- Needed: 1,200 a year, to hold the screw bearings of an electric cylinder between its housing and its tube. Datum: the housing's end face.
- Housing: 80 mm square, spigot 55 mm across and 4 mm long, four M6 threads on a 90 mm circle.
- Tube: 75 mm outside, 60 mm bore, end face at 14 mm, eight M5 threads on a 67.5 mm circle. A 4 mm dowel on the same circle clocks all three parts.
- Bearings: a pair, 32 mm outside, from 8 to 28 mm, put in from the housing side. A retainer with six M4 screws on a 40 mm circle clamps them.
- On the tube's side of the bearings turns an 18 mm spacer, from 28 to 32 mm, and then a 16 mm screw.
- A rubber stop ring, 49 mm bore, is stretched on at 18 mm. The piston that strikes it has a 49 mm pocket.
- Bracket sides 80 mm apart pass over the block and must grip only the 79.6 mm housing.
- Loads: 4 kN toward the housing, 360 N m from the tube, about 10 kN on the ring.

Bearing seat, housing recess and tube pilot must be concentric, or the screw binds in its nut. The block is turned from 6061 bar: pilot and boss first, then seat and recess in one chucking, held true on them.

The flange is 14 mm thick and 79 mm wide, so the bracket's sides miss it. The pilot enters the tube by 4 mm. A 50 mm nose, 3 mm long, stretches the stop ring by 1 mm and holds it without glue.

The bearings reach past the flange into a 40 mm boss, which has a 4 mm wall and fits inside the piston's pocket. A 5 mm shoulder with a 26 mm hole backs their outer rings and clears the spacer.

The M5 heads are sunk 5.5 mm because the housing covers them. The M6 heads lie outside the tube, 2.5 mm clear of it.

The model, in CadQuery:

```python
"""Bearing block."""

import math
import cadquery as cq

FIT = 0.05  # play of pilots and running fits, off the shaft
EDGE = 0.5  # lead-in of seats and broken edges
PITCH = {3: 0.5, 4: 0.7, 5: 0.8, 6: 1, 10: 1.5, 16: 2}
CLEAR = {4: 4.5, 5: 5.5, 6: 6.6}  # ISO 273 clearance holes
FRAME, FRAME_R = 80, 7
MOTOR_PCD = 90
SPIGOT_D = 55
BLOCK_T, BLOCK_W, BLOCK_RECESS_L, TUBE_PILOT_L = 14, 79, 6, 4
BEARING = (12, 32, 10)  # 7201
BEARING_Z, BOSS_D, SHOULDER_D, SHOULDER_T = 8, 40, 26, 5
SHOULDER_Z = BEARING_Z + 2 * BEARING[2]
BLOCK_L = SHOULDER_Z + SHOULDER_T
RETAINER_PCD = 40
RETAINER_TAP = (11, 13)
TUBE_SCREWS = 8
TUBE_SCREW_SINK_D = 9.5
TUBE_SCREW_SUNK = 5.5
DOWEL_D = 4
NOSE_D, NOSE_L = 50, 3  # the stop ring is stretched onto it
TUBE_D = 75
TUBE_BORE = 60
TUBE_PCD = (TUBE_D + TUBE_BORE) / 2


def polar(d, angles):
    return [(d / 2 * math.cos(math.radians(a)), d / 2 * math.sin(math.radians(a))) for a in angles]


MOTOR_HOLES = polar(MOTOR_PCD, (45, 135, 225, 315))  # for the M6 screws into the housing
RETAINER_HOLES = polar(RETAINER_PCD, range(0, 360, 60))
TUBE_HOLES = polar(TUBE_PCD, [(k + 0.5) * 360 / TUBE_SCREWS for k in range(TUBE_SCREWS)])
DOWEL_XY = (0, TUBE_PCD / 2)

seat = BLOCK_T + TUBE_PILOT_L

# narrower than the housing, which alone the bracket's sides grip
block = (
    cq.Workplane("XY")
    .box(FRAME, FRAME, BLOCK_T, centered=(True, True, False))
    .edges("|Z")
    .fillet(FRAME_R)
    .intersect(cq.Workplane("XY").box(BLOCK_W, FRAME + 1, BLOCK_T, centered=(True, True, False)))
)

# round steps: tube pilot, nose and boss
for d, length in (
    (TUBE_BORE - FIT, TUBE_PILOT_L),
    (NOSE_D, NOSE_L),
    (BOSS_D, BLOCK_L - seat - NOSE_L),
):
    block = (
        block.faces(">Z")
        .workplane(origin=(0, 0, 0))
        .circle(d / 2)
        .extrude(length)
        .faces(">Z")
        .edges()
        .chamfer(EDGE)
    )

# spigot recess, bearing seat and shoulder, with their lead-ins
bores = (
    cq.Workplane("XZ")
    .polyline([
        (0, 0),
        (SPIGOT_D / 2 + EDGE, 0),
        (SPIGOT_D / 2, EDGE),
        (SPIGOT_D / 2, BLOCK_RECESS_L),
        (BEARING[1] / 2 + EDGE, BLOCK_RECESS_L),
        (BEARING[1] / 2, BLOCK_RECESS_L + EDGE),
        (BEARING[1] / 2, SHOULDER_Z),
        (SHOULDER_D / 2, SHOULDER_Z),
        (SHOULDER_D / 2, BLOCK_L),
        (0, BLOCK_L),
    ])
    .close()
    .revolve(360, (0, 0, 0), (0, 1, 0))
)
block = block.cut(bores)

# blind threads and their core holes
block = (
    block.copyWorkplane(cq.Workplane("XY", origin=(0, 0, BLOCK_RECESS_L)))
    .pushPoints(RETAINER_HOLES)
    .circle(4 / 2)
    .cutBlind(RETAINER_TAP[0])
    .pushPoints(RETAINER_HOLES)
    .circle((4 - PITCH[4]) / 2)
    .cutBlind(RETAINER_TAP[1])
)

# tube screws, motor screws and dowel
block = (
    block.copyWorkplane(cq.Workplane("XY"))
    .pushPoints(TUBE_HOLES)
    .circle(CLEAR[5] / 2)
    .cutBlind(BLOCK_T)
    .pushPoints(TUBE_HOLES)
    .circle(TUBE_SCREW_SINK_D / 2)
    .cutBlind(TUBE_SCREW_SUNK)
    .pushPoints(MOTOR_HOLES)
    .circle(CLEAR[6] / 2)
    .cutBlind(BLOCK_T)
    .pushPoints([DOWEL_XY])
    .circle(DOWEL_D / 2)
    .cutBlind(BLOCK_T)
)

result = block
```
